- A short strut that steadies the lifting tower of an ROV against a cross beam behind it.
- Between: the aft face of an upright 60 × 60 tube at x = 0, and the fore face of a level 60 × 60 tube at x = 140. The beam runs square to the strut, and both neighbours are welded aluminium.
- Centred on the upright, and level with the beam.
- Load: up to 26 kN push or pull along x. That is half the horizontal part of a 57 kN lift, the bare vehicle at 2 g, at 65 degrees from the vertical, where the lifting bail meets its stops.
- Immersed to 1,000 m, then drained on deck.
- 12 needed a year.

Strength is easily had: a 60 mm square tube with a 10 mm wall has 2,000 mm² of metal, or 1,750 at its drilled section, so 26 kN gives 15 MPa. A lighter tube would carry that.

I keep the full 60 mm for the joints. The tie's side walls then run into the side walls of the upright, and its top and bottom walls into those of the beam, so the force doesn't have to dish a flat tube face. The material is 6061, to weld to its neighbours.

It is sawn square to 140 mm, drilled and deburred. Welded at both ends the tube would be a sealed box with 10 MPa of sea on its flat walls. One 12.5 mm hole through the top and bottom at mid-length lets water in and out.

The part in CadQuery (millimetres):

```python
"""Tower tie. Its origin is its middle, so the upright's face lies at x = -70."""

import cadquery as cq

TUBE, TUBE_WALL, FLOOD_HOLE = 60, 10, 12.5  # the wall bears vehicle and a 1 t tool skid at 2 g
RECESS_X = -10
RECESS = 510
UPRIGHT_DX = (RECESS - TUBE) / 2 - 2
LIFT_X = -140
COLUMN_DX = 153

length = RECESS_X + UPRIGHT_DX - LIFT_X - COLUMN_DX - TUBE

tube = (
    cq.Workplane("XY")
    .box(length, TUBE, TUBE)
    .edges("|X")
    .fillet(2)
    .cut(cq.Workplane("XY").box(length, TUBE - 2 * TUBE_WALL, TUBE - 2 * TUBE_WALL))
    .faces(">Z")
    .workplane(origin=(0, 0, 0))
    .hole(FLOOD_HOLE)
)

result = tube
```
